In a large robot joint, a torque sensor stands off from the outer ring of the main bearing. This part bridges the gap, centres one on the other and carries tilting moment and weight between them. The joint's torque goes from the gear through the sensor into the next link, and not through this part, since the bearing turns freely.

Datum: the bearing's face, z = 0, on the joint's axis.
- Bearing outer ring: 236 mm outside, with a 204 mm bore 2.5 mm deep in its face and twelve M8 threads on a 218 mm circle.
- Sensor: face at z = 17, 235.86 mm outside, with a 204 mm recess 1.5 mm deep and matching M8 clearance holes.
- The two must run true to each other within a few hundredths of a millimetre.
- A fixed ring 197.5 mm across stands inside, up to z = 16.
- Peak tilting moment about 1,700 Nm, which is the shoulder drive's peak torque as it reaches the joint below; weight of arm and load under 1.6 kN.
- Each M8 screw is tightened to 20 kN.
- Every gram counts, since the arm carries it.
- 800 a year.

A plain ring 17 mm high does the job, with a short spigot on each face. Both spigots are turned to 203.98 mm, 0.02 mm under the bores they enter. They are 2 mm long toward the bearing and 1.2 mm toward the sensor, so neither touches the bottom and the flat faces carry the clamping.

Twelve M8 screws pass through 9 mm holes. The tilting moment pulls on the most loaded one with 4 x 1,700 / (12 x 0.218) = 2,600 N, far less than its 20 kN, so the faces stay shut. Where the weight lies across the axis it goes by friction: 1.6 kN is needed, and 12 x 20 kN x 0.15 gives 36 kN. The screws press the faces with 240,000 / 10,100 = 24 N/mm2, which aluminium bears easily. In 7075-T6 the ring weighs about 0.6 kg, a third of a steel one.

It is turned from tube, which saves boring out a 200 mm core. That bore leaves 1.25 mm round the fixed ring inside.

The model, in FreeCAD:

```python
"""Support ring 58. The bearing's face, the brief's z = 0, lies at z = 59 here; z runs toward the sensor in both."""

import math
import FreeCAD as App
import Part
from FreeCAD import Vector

CLOSE_PLAY = 0.02  # off the diameter of the spigots that centre the sensor on the bearing
EDGE = 0.5
CLEARANCE = {2.5: 2.9, 3: 3.4, 4: 4.5, 5: 5.5, 6: 6.6, 8: 9, 10: 11, 14: 15.5, 16: 18}
PILOT = 2  # length of the pilots between a joint's rings

spline_w, cup = 25, 66
race_split, race_d, race_w = 198, 236, 34
outer = (218, 12, 8)
hub_seal = (100, 120, 8)

race_top = spline_w + race_w
lid_under = cup - 1
lid_top = lid_under + hub_seal[2] + 2
sensor_z = lid_top + 1


def polar(d, count, start=0):
    return [(d / 2 * math.cos(a), d / 2 * math.sin(a)) for a in (math.radians(start + 360 * k / count) for k in range(count))]


def broken(corners, edge=EDGE):
    """A half section, (diameter, z) counter-clockwise, as points on XZ with a chamfer on each square outside corner."""
    points, out = [Vector(d / 2, 0, z) for d, z in corners], []
    for before, at, after in zip(points[-1:] + points, points, points[1:] + points[:1]):
        a, b = at - before, after - at
        if a.x * b.z - a.z * b.x > 0 and abs(a.dot(b)) < 1e-6:
            size = min(edge, 0.4 * a.Length, 0.4 * b.Length)
            out += [at - a * (size / a.Length), at + b * (size / b.Length)]
        else:
            out.append(at)
    return out


def section(corners, edge=EDGE):
    points = broken(corners, edge)
    return Part.Face(Part.makePolygon(points + points[:1]))


def support_ring_section():
    bore, pilot, top = race_split + 2, race_split + 6 - CLOSE_PLAY, sensor_z
    return [(bore, race_top - PILOT), (pilot, race_top - PILOT), (pilot, race_top), (race_d - 0.5, race_top), (race_d - 0.5, top),
            (pilot, top), (pilot, top + 1.2), (bore, top + 1.2)]


def support_ring_holes():
    d, count, m = outer
    depth = sensor_z - race_top + EDGE
    return [Part.makeCylinder(CLEARANCE[m] / 2, depth, Vector(x, y, sensor_z - depth)) for x, y in polar(d, count)]


support = section(support_ring_section()).revolve(Vector(0, 0, 0), Vector(0, 0, 1), 360)
support = support.cut(support_ring_holes())

result = support
Part.show(result)
```
